- Insulates one side of a stator tooth from its coil in a servo motor on a 400 V drive; peaks reach about 565 V.
- Measured from the motor's axis along the tooth: underside of the shoe at 39 mm, yoke at 53.
- Measured from the tooth's middle: flank at 5.5, tip of the shoe at 8.9. Slot corners have a 0.5 radius.
- The next tooth's liner meets this one at the slot's middle, 15° round.
- The iron is 150 long. On each end sits a moulded piece as wide as the tooth, with straight sides 3 high.
- A separator later closes the slot's mouth; its foot reaches to 8.1 from the tooth's middle.
- A winding needle works through the mouth, which must stay clear.
- Windings near 120 °C, then varnish. 120,000 a year.

The slot leaves little room, so the insulation has to be thin and still survive wire drawn across it when hot. Aramid paper 0.25 thick does that. It is cut as a flat strip on a steel-rule die and folded hot over a form, with two bends that follow the slot's corners.

The section runs under the shoe, down the flank and along the yoke to the slot's middle. The lip under the shoe ends 8.8 from the tooth's middle. That is 0.1 short of the shoe's tip, so it stays out of the needle's way, and 0.7 of it lies under the separator's foot. No straight path from copper to iron is left there.

At 156 long, the liner stands 3 out of the iron at both ends and laps the straight sides of the moulded pieces. The edge of the iron, where wire would cut through first, is covered.

The model, in OpenSCAD:

```openscad
// Slot liner.

$fn = 96;

STACK_L = 150;
TEETH = 12;
TOOTH_W = 11;
SHOE_X = 39;
YOKE_X = 53;
SLOT_R = 0.5;
HALF_PITCH = 180 / TEETH;
// the liners stand out of the iron at both ends, and lap the end insulators
LINER_T = 0.25;
LINER_LIP = 3.3;
LINER_LAP = 3;
LINER_L = STACK_L + 2 * LINER_LAP;

// How far from the tooth's middle a point at x lies if it keeps gap from the middle of the slot.
function slot_y(x, gap) = x * tan(HALF_PITCH) - gap / cos(HALF_PITCH);

LIP_Y = TOOTH_W / 2 + LINER_LIP;
YOKE_END_Y = slot_y(YOKE_X - LINER_T / 2, 0.05);

// The slot's outline, drawn in by inset, with its rounded top beyond the liner's ends.
module slot_outline(inset) {
    r = SLOT_R - inset;
    offset(r = r)
        translate([SHOE_X + SLOT_R, TOOTH_W / 2 + SLOT_R])
            square([YOKE_X - SHOE_X - 2 * SLOT_R, YOKE_END_Y - TOOTH_W / 2]);
}

// Under the shoe, along the tooth, and along the yoke to the middle of the slot.
module liner_profile() {
    middle = (SHOE_X + YOKE_X) / 2;
    intersection() {
        difference() {
            slot_outline(0);
            slot_outline(LINER_T);
        }
        polygon([
            [SHOE_X - 1, 0], [YOKE_X + 1, 0],
            [YOKE_X + 1, YOKE_END_Y], [middle, YOKE_END_Y],
            [middle, LIP_Y], [SHOE_X - 1, LIP_Y]
        ]);
    }
}

linear_extrude(height = LINER_L, center = true)
    liner_profile();
```
